A round rubber-covered disc closes the front of a motor housing and holds the shaft's lip seal. This part is the stiff core inside the rubber.

Stations are in mm from the motor's mounting face, positive into the motor.

- The disc fills a 105 mm bore from -3.2 to a shoulder at 5. The rubber in front and round the rim is 1.2 thick; it must touch the shoulder before the core does.
- The lip seal is 35 x 52 x 6. It is pressed in from the front, and its back rests at 5.2. It needs a rigid, straight 52 H8 seat.
- The 35 mm shaft, 40 from 5.5, turns at 2,000 rpm.
- Behind lie a fixed ring of 72 mm bore, from 6.5, and a turning clip 49.5 mm across, from 8.7.
- Oil and coolant in front, 95 °C.
- Rubber is moulded on and must bond.
- Volume: 3,000 a year.

I want a stiff, thin core with an accurate seat, and a drawn cup in 1 mm DC01 gives both. A turned one would waste most of a thick blank.

The skirt is 102.6 mm outside, which leaves 1.2 mm of rubber to the bore. It ends at 4.5, half a millimetre short of the shoulder, so the rubber lands first. The front web starts at -2, behind its 1.2 mm of rubber.

In the middle the metal is drawn back into a 52 mm cup. Its mouth has a 1.5 mm radius, which leads the seal in, and its floor corner is struck down to 0.5. Between them 5.2 mm stay straight for the seal to grip. The last draw sizes this bore to H8.

The floor at 5.2 stops the seal. Its 46 mm hole clears the shaft's 40 mm step by 3 mm all round and is pierced last, so that drawing cannot stretch it. The back ends at 6.2, clear of the clip. Phosphate gives the rubber a key.

The part in FreeCAD (millimetres):

```python
"""Seal insert."""

import FreeCAD as App
import Part
from FreeCAD import Vector

PILOT_H = 3.2
SEAL_DISC_D, SEAL_DISC_END = 105, 5
SEAL_SKIN = 1.2
SEAL_INSERT_T = 1
SEAL_INSERT_END = SEAL_DISC_END - 0.5  # the rubber meets the shoulder first
LIP_SEAL = (35, 52, 6)  # its spring side faces the machine's oil
SEAL_INSERT_Z = SEAL_SKIN - PILOT_H
SEAL_CUP_FLOOR, SEAL_CUP_HOLE, SEAL_CUP_CORNER = 5.2, 46, 0.5  # seat to DIN 3760: 52 H8, straight for 5.2


def rounded_profile(corners):
    """Face in the XZ plane from (x, z, radius) corners, all of them square and the last one sharp."""
    points = [Vector(x, 0, z) for x, z, _ in corners]
    edges = []
    last = points[-1]
    for i, (p, (_, _, radius)) in enumerate(zip(points, corners)):
        u = (points[i - 1] - p).normalize()
        v = (points[(i + 1) % len(points)] - p).normalize()
        start, end = p + u * radius, p + v * radius
        edges.append(Part.LineSegment(last, start).toShape())
        if radius:
            middle = p + (u + v) * radius - (u + v).normalize() * radius
            edges.append(Part.Arc(start, middle, end).toShape())
        last = end
    return Part.Face(Part.Wire(edges))


def insert_section():
    """Half section of the seal disc's steel: a skirt outside, a cup for the lip seal inside."""
    t, front, skirt, cup = SEAL_INSERT_T, SEAL_INSERT_Z, SEAL_DISC_D / 2 - SEAL_SKIN, LIP_SEAL[1] / 2
    return rounded_profile([
        (skirt, SEAL_INSERT_END, 0),
        (skirt, front, 2.5 * t),
        (cup, front, SEAL_CUP_CORNER + t),
        (cup, SEAL_CUP_FLOOR, SEAL_CUP_CORNER),
        (SEAL_CUP_HOLE / 2, SEAL_CUP_FLOOR, 0),
        (SEAL_CUP_HOLE / 2, SEAL_CUP_FLOOR + t, 0),
        (cup + t, SEAL_CUP_FLOOR + t, SEAL_CUP_CORNER + t),
        (cup + t, front + t, SEAL_CUP_CORNER),
        (skirt - t, front + t, 1.5 * t),
        (skirt - t, SEAL_INSERT_END, 0),
    ])


result = insert_section().revolve(Vector(0, 0, 0), Vector(0, 0, 1), 360)
Part.show(result)
```
